This screw sets the opening pressure of a safety valve by squeezing its spring from above. Heights are from the top of the bonnet's neck, for the 10 bar setting.

- Neck: M12 × 1.25 female thread from 0 down to −14.5 mm. A 6 mm thick locknut sits on top.
- Upper spring plate: its back is at −24.5 mm, with a 90° cup 10.5 mm wide at the mouth and a 7.5 mm bore. The plate must tilt on the screw and stay centred.
- Spindle: 6 mm, passes right through, slides 3.5 mm and needs guiding here.
- Cap: windows in its sides begin at +7.5 mm. The screw must end below them, so that nobody can turn it with the cap on. With the cap off, and the 23 mm lifting nut and its jam nut taken off the spindle's top, a key comes down round the spindle.

The force is 143 N, or 224 N with the valve open. One bar of setting takes 0.62 mm of travel, and we need ±1 bar. 2,000 a year.

The spindle runs through the middle, so the screw is hollow. Its 6.4 mm bore guides the spindle with 0.4 mm of play.

The lower end is a ball nose of 6 mm radius. It meets the plate's cone on a circle of 8.5 mm, outside the bore, and lets the plate tilt. The M12 thread runs 28 mm up from the ball's centre and ends at +6.7 mm. That leaves 0.7 mm of screw above the locknut, and keeps the top under the windows. At the 9 bar setting it is 0.6 mm higher and only just below them.

A slot 2.5 mm wide and 2.5 mm deep crosses the top. A forked key fits it from above on both sides of the spindle. One turn is 1.25 mm, or 2 bar.

The thinnest section under the thread carries 224 / 51 = 4.4 MPa, so brass bar is enough. It is turned, and the slot is milled.

CAD program (CadQuery, mm):

```python
"""Compression screw. A forked key turns it by its slot. It ends below the cap's sills, so that only taking the cap off frees the setting. Z = 0 is the centre of the ball nose, 21.3 mm below the top of the bonnet's neck at the 10 bar setting."""

import cadquery as cq

SCREW_THREAD = (12, 1.25)
SCREW_L, SCREW_BORE, SLOT_W, SLOT_H = 28, 6.4, 2.5, 2.5  # from the centre of its ball nose
BALL_R = SCREW_THREAD[0] / 2  # of the screw's ball nose


def root(thread):
    """The diameter of a male thread's relief, and of the chamfer that starts it."""
    return round(thread[0] - 1.35 * thread[1], 1)


screw = (
    cq.Workplane("XZ")
    .lineTo(SCREW_THREAD[0] / 2, 0)
    .lineTo(SCREW_THREAD[0] / 2, SCREW_L - 0.85)
    .lineTo(root(SCREW_THREAD) / 2, SCREW_L)
    .lineTo(0, SCREW_L)
    .close()
    .revolve(360, (0, 0, 0), (0, 1, 0))
    .union(cq.Workplane("XY").sphere(BALL_R))
    .faces(">Z")
    .workplane(origin=(0, 0, SCREW_L))
    .hole(SCREW_BORE)
)
slot = (
    cq.Workplane("XY", origin=(0, 0, SCREW_L))
    .rect(SLOT_W, 2 * SCREW_THREAD[0])
    .extrude(-SLOT_H)
)

result = screw.cut(slot)
```
